The fixed end of a cable chain has to hang on a mast, but the chain's centre line misses the mast's slot.
- Mast: flat face with a vertical 8 mm slot that takes M6 nuts.
- Chain bracket: 40 mm wide and 29 mm long, flat-backed, its centre line 17 mm beside the slot. Two M4 screws, 29 mm apart on a level line 11 mm below the bracket's top, come through it from outside and reach 5.5 mm beyond its back.
- Load: 50 N downward from chain and cables, with a jerk at each turn of the axis.
- The bracket must sit flat and must not turn.
- Indoors; 50 a year.

An adapter plate bridges the 17 mm offset. It is milled from 6061, 48 x 52 mm, large enough to back the whole bracket and still reach past the slot.

The M4 screws come from outside and their far side is shut by the mast, so the plate itself carries the threads. At 6 mm thick it takes their full 5.5 mm.

Two M6 screws, 28 mm apart in height, hold it in the slot. One above and one below the bracket's screw line, they stop the plate from turning: 50 N at 17 mm is only 0.85 N m, about 30 N on each.

The bracket covers part of these screws, so they are countersunk flush. The cone is 3.5 mm deep and leaves a straight hole beneath it.

CAD program (build123d, mm):

```python
"""Chain anchor."""

from build123d import *

Y = Vector(0, 1, 0)
BOTH = (-1, 1)
CLEAR = {3: 3.4, 4: 4.5, 5: 5.5, 6: 6.6, 8: 9, 10: 11}
SUNK_HEAD = 2.24  # times the thread, ISO 10642
GRID = 40
MAST_X = -80
CHAIN_TOP = Vector(-77, 156.5, 1782)  # tip of the fixed end
CHAIN_HOLES = 14.5
ANCHOR, ANCHOR_SCREWS = 6, (-14, 14)


def on_y(y, spots):
    return [Vector(x, y, z) for x, z in spots]


def facing(origin, way, across=None):
    """A place at origin whose z points along way."""
    return Plane(origin=Vector(origin), x_dir=across, z_dir=way).location


def pegs(spots, way, d, length, mode=Mode.ADD):
    with Locations(*[facing(spot, way) for spot in spots]):
        Cylinder(d / 2, length, align=(Align.CENTER, Align.CENTER, Align.MIN), mode=mode)


def holes(spots, way, d, depth):
    pegs(spots, way, d, depth, Mode.SUBTRACT)


def funnels(spots, way, mouth, d):
    with Locations(*[facing(spot, way) for spot in spots]):
        Cone(mouth / 2, d / 2, (mouth - d) / 2, align=(Align.CENTER, Align.CENTER, Align.MIN), mode=Mode.SUBTRACT)


def countersunk(spots, way, thread, depth):
    holes(spots, way, CLEAR[thread], depth)
    funnels(spots, way, round(SUNK_HEAD * thread, 1) + 0.1, CLEAR[thread])


CHAIN_SCREWS = [(s * CHAIN_HOLES, 0) for s in BOTH]
ANCHOR_HOLES = [(MAST_X + GRID / 2 - CHAIN_TOP.X, z) for z in ANCHOR_SCREWS]

with BuildPart() as anchor:
    with BuildSketch(Plane.XZ), Locations((4, 1)):
        RectangleRounded(48, 52, 3)
    extrude(amount=ANCHOR)
    countersunk(on_y(-ANCHOR, ANCHOR_HOLES), Y, 6, ANCHOR)
    holes(on_y(0, CHAIN_SCREWS), -Y, 4, ANCHOR)

result = anchor.part
```
